At each end of a travelling bridge, a box-shaped saddle straddles a rail. You are designing its outer side wall. The same wall should serve both ends; 120 a year.

Datum: the 30 mm cross shaft's axis, and the rail's middle.

- The rail's trough is 90 mm from the rail's middle; your inner face is at 95 mm.
- Two level plates, 220 mm long, join the wall at 440 mm on one side of the shaft and 250 mm on the other. They lie from 3 mm below to 17 mm above the axis. The opposite saddle is turned end for end.
- A lid's top is 213 mm above the axis. A control box overhangs it, so nothing may rise higher.
- One end carries a two-bolt bearing unit, M12 at 117 mm centres, level with the shaft. The other carries a 120 mm square drive pedestal centred on it.
- The wall takes 7.5 kN down at the shaft's position.

Everything meets this wall square, so it is a flat plate: 1,100 x 275 x 15 mm, laser-cut from S235 and welded into the saddle.

It is symmetrical end to end about the shaft, so it fits either saddle. Half its length, 550 mm, just covers the farther shoe plate. The top edge is flush with the lid. The lower edge is 62 mm below the shaft, 2 mm lower than the pedestal.

The shaft passes a 36 mm hole with 3 mm all round, so the bearing unit locates it and not the plate. Two M12 threads take that unit; 15 mm gives them more than a diameter of engagement. At the drive end they stay empty and lie across the pedestal's side faces, 60 mm from the shaft, so the pedestal's weld stops on either side of each hole. That costs it 12 mm of each 120 mm side.

Between the shoe plates, 7.5 kN bends the wall by 1.2 kN m. Through the shaft hole that is about 8 MPa.

CAD program (CadQuery, mm):

```python
"""Saddle outer. The origin is the middle of the inner face; x runs along the rail, y up and z outward. The shaft's axis is at y = -75.5."""

import cadquery as cq

BED = 3


def both(*values):
    """Each value with both signs."""
    return sorted(s * v for v in values for s in (-1, 1))


def grid(us, vs):
    return [(u, v) for u in us for v in vs]


RAIL_W = 180
STAND_TOP = 1330
PAD_T = 23
RAIL_FOOT_T, RAIL_WEB, RAIL_TROUGH = 15, (100, 120, 10), (RAIL_W, 50, 15)
RAIL_Z = STAND_TOP + PAD_T
WEB_Z = RAIL_Z + RAIL_FOOT_T
TROUGH_Z = WEB_Z + RAIL_WEB[1]
RAIL_FLOOR = TROUGH_Z + RAIL_TROUGH[2] - BED
MODULE = 3
PINION_TEETH = 20
PINION_R = MODULE * PINION_TEETH / 2
RACK = 30
RACK_BACK = RACK - MODULE
SHAFT_Z = RAIL_FLOOR + RACK_BACK + PINION_R
SADDLE_Z = 1495
SADDLE_L = 1100
SADDLE_TOP = 1770
SADDLE_OUT_T = 15
FLANGE_BEARING_SCREWS = grid(both(58.5), [0])


def cut_plate(length, width, t, holes=(), corner=2):
    """A rectangular plate; holes are (spots, diameter)."""
    piece = (
        cq.Workplane("XY")
        .box(length, width, t, centered=(True, True, False))
        .edges("|Z")
        .fillet(corner)
    )
    for spots, d in holes:
        piece = piece.faces(">Z").workplane(origin=(0, 0, t)).pushPoints(spots).hole(d)
    return piece


shaft = SHAFT_Z - (SADDLE_Z + SADDLE_TOP) / 2

result = cut_plate(
    SADDLE_L,
    SADDLE_TOP - SADDLE_Z,
    SADDLE_OUT_T,
    [([(0, shaft)], 36), ([(u, shaft + v) for u, v in FLANGE_BEARING_SCREWS], 12)],
)
```
